Three identical links guide a shaking platform round a 3 mm circle at up to 3,000 rpm for 5,000 hours, in a dry housing; at 3,000 machines a year that makes 9,000. Each joins the inner ring of a ball bearing in the fixed plate to that of one in the platform above: the rings have an 8 mm bore, are 12.5 mm across and 7 mm wide, their facing sides are 14 mm apart, their axes are parallel and offset by 1.5 mm, and the outer rings start at 13 mm across. Up to 320 N presses along the axis, both inner rings must be clamped after the link is in its bearing, where it turns freely, and a counterweight sweeps past 9.5 mm from the lower axis.

The 1.5 mm between the axes must match the motor's throw, so each link is turned in one piece from C45: the lower journal on the bar, the upper one in soft jaws bored off centre. The journals are 7.98 mm for a sliding fit in the 8 mm rings. They are 6.8 mm long, 0.2 mm short of the rings, so that a washer clamps the ring and not the journal's end.

Collars 11.5 mm across and 1 mm high touch the inner rings alone; the 15 mm body would rub on the outer ones. That body just contains the offset collar, which reaches 5.75 + 1.5 = 7.25 mm from its axis, and clears the counterweight by 2 mm.

M4 threads in both ends leave 2 mm of wall in the journals. The load acts 1.5 mm off axis, and 320 x 1.5 = 480 N mm on a section modulus of 47 mm³ gives only 10 MPa. A 4 mm cross hole takes a bar that holds the link while its screws are tightened.

The part in build123d (millimetres):

```python
"""Crank."""

import math
from build123d import *

THROW = 1.5  # 3 mm orbit; as drawn the platform stands furthest forward
JOURNAL_D, JOURNAL_L, COLLAR_D, COLLAR_H, CRANK_D, CRANK_H = 7.98, 6.8, 11.5, 1, 15, 14
TOMMY_D = 4
PITCH = {3: 0.5, 4: 0.7, 5: 0.8, 6: 1}
M4_THREAD = 8
UP = (Align.CENTER, Align.CENTER, Align.MIN)
DOWN = (Align.CENTER, Align.CENTER, Align.MAX)


def tan(degrees):
    return math.tan(math.radians(degrees))


def tapped(d, depth):
    """A blind thread from z = 0 down, with the drilled hole 1.6 pitches deeper and the drill's point."""
    core, end = (d - PITCH[d]) / 2, depth + 1.6 * PITCH[d]
    with BuildPart() as hole:
        with BuildSketch(Plane.XZ):
            Polygon((0, 0), (0, -end - core * tan(31)), (core, -end), (core, -depth), (d / 2, -depth), (d / 2, 0), align=None)
        revolve()
    return hole.part


def journal(length):
    """A collar for a bearing's inner ring, with its face on z = 0, and the journal above it."""
    with BuildPart() as pin:
        Cylinder(JOURNAL_D / 2, length, align=UP)
        chamfer(pin.edges().sort_by(Axis.Z)[-1], 0.3)
        Cylinder(COLLAR_D / 2, COLLAR_H, align=DOWN)
    return pin.part


ends = [Rot(180, 0, 0), Pos(0, -THROW, CRANK_H)]
with BuildPart() as crank:
    with Locations((0, 0, COLLAR_H)):
        Cylinder(CRANK_D / 2, CRANK_H - 2 * COLLAR_H, align=UP)
    with Locations(*ends):
        add(journal(JOURNAL_L))
        with Locations((0, 0, JOURNAL_L)):
            add(tapped(4, M4_THREAD), mode=Mode.SUBTRACT)
    with Locations(Location((0, 0, CRANK_H / 2), (0, 90, 0))):
        Hole(TOMMY_D / 2)

result = crank.part
```
